Under a mower's deck a V-belt drives the generator, right above the cutter. The belt must be shut off from wet cuttings and stones.

Datum: cutter axis at the deck's underside; x rearward, depths downward.
- Pulleys: 100 mm at x = 0, and 56 mm at x = 228 ± 11. The lowest bolt head there is 23.3 mm deep.
- A 70 mm hub turns at x = 0 and passes down out of the space.
- Bolt ends on the cutter sweep round at 160 mm radius, from 35 mm depth downward.
- The housing ring's inner radius is 278 mm.
- M6 threads in the deck: x = −62 and 160, y = ±70.
- Engine bolt washers, 16 mm across, at (51, ±88) and (−101.5, 0).
- Must come off for belt changes. 500 a year.

Depth is the tight dimension: the pan has to clear a bolt head at 23.3 mm and stay above bolt ends at 35 mm. I make it 28 mm deep in 2 mm sheet, which leaves 2.7 mm inside and 7 mm outside.

It is a folded trough of S235, 112 mm wide inside, so the large pulley has 6 mm on each side. The flanges reach y = ±79 and stop just short of the engine bolts' washers. The front end is folded up as a wall. Above its fold it is 116 mm wide and covers the ends of the sides, which run forward to x = −77.5. A wall of 107 mm, which only fits between the sides' bends, with sides that end at x = −74, would leave a slot 4.7 mm wide at each corner over the full depth, and cuttings and small stones would get through to the belt. The fold has to be notched at its ends, so 0.5 mm stays open along each corner, and a hole of about 2 × 2.5 mm at its foot; both are welded shut before coating. The rear is cut to a 277 mm radius and ends 1 to 3 mm from the housing ring, which closes it without another fold.

The hub passes through a 74 mm hole with a 2 mm gap all round. Some fine cuttings will get in there. Four 7.5 mm holes give the M6 bolts play, and once the cutter is off, the pan drops straight down. Powder coating protects it.

The model, in CadQuery:

```python
"""Belt guard. A pan that shuts the belt drive off from the cutting chamber; the skirt closes its rear end. z = 0 is the deck's underside."""

import cadquery as cq

SIDES = (-1, 1)  # left, right
PANEL_T = 2
SKIRT_R = 278
HUB_D = 70
GUARD_FRONT, GUARD_REAR, GUARD_W, GUARD_H, GUARD_FOOT = -80, 270, 116, 28, 21
GUARD_BOLTS = [(x, s * (GUARD_W / 2 + 12)) for s in SIDES for x in (-62, 160)]


def folded(line, t, r=None):
    """The section of a sheet folded along line, with the metal on its left and an inside radius of r, or else t."""
    r = r or t
    points = [cq.Vector(*p) for p in line]
    normals = [cq.Vector(0, 0, 1).cross((b - a).normalized()) for a, b in zip(points, points[1:])]
    pairs = list(zip([normals[0], *normals], [*normals, normals[-1]]))
    backs = [p + (a + b) * (t / (1 + a.dot(b))) for p, (a, b) in zip(points, pairs)]
    section = cq.Sketch().polygon([*points, *backs[::-1], points[0]])
    for face, back, (a, b) in list(zip(points, backs, pairs))[1:-1]:
        outside, inside = (face, back) if a.cross(b).z > 0 else (back, face)
        for corner, radius in ((inside, r), (outside, r + t)):
            nearest = cq.selectors.NearestToPointSelector(corner.toTuple())
            section = section.reset().vertices(nearest).fillet(radius)
    return section.reset()


half, start, floor = GUARD_W / 2 - PANEL_T, GUARD_FRONT + 3 * PANEL_T, PANEL_T - GUARD_H
edge, flat = GUARD_W / 2 + GUARD_FOOT, half - PANEL_T - 0.5
side_start = GUARD_FRONT + PANEL_T + 0.5  # the gap to the front wall is welded shut

pan = (
    cq.Workplane("YZ", origin=(side_start, 0, 0))
    .placeSketch(folded([(edge, 0), (half, 0), (half, floor), (-half, floor), (-half, 0), (-edge, 0)], PANEL_T))
    .extrude(GUARD_REAR - side_start)
)
# the floor makes room for the front wall's fold
fold_room = cq.Workplane(origin=(start - 1.5 * PANEL_T, 0, floor)).box(3 * PANEL_T, 2 * (half - PANEL_T), 3 * PANEL_T)
front = (
    cq.Workplane("XZ")
    .placeSketch(folded([(start + 5, floor), (GUARD_FRONT + PANEL_T, floor), (GUARD_FRONT + PANEL_T, -0.5)], PANEL_T))
    .extrude(flat, both=True)
)
# above its fold the front wall covers the sides' ends
front_cover = cq.Workplane(origin=(GUARD_FRONT + PANEL_T / 2, 0, floor + PANEL_T)).box(
    PANEL_T, GUARD_W, -0.5 - floor - PANEL_T, centered=(True, True, False)
)
rear = cq.Workplane(origin=(GUARD_REAR, 0, -GUARD_H)).box(20, 2 * flat - 4, PANEL_T, centered=(True, True, False))

guard = (
    pan.cut(fold_room)
    .union(front)
    .union(front_cover)
    .union(rear)
    .intersect(cq.Workplane("XY").circle(SKIRT_R - 1).extrude(-GUARD_H))
    .copyWorkplane(cq.Workplane("XY"))
    .pushPoints([(0, 0)])
    .hole(HUB_D + 4)
    .pushPoints(GUARD_BOLTS)
    .hole(7.5)
)

result = guard
```
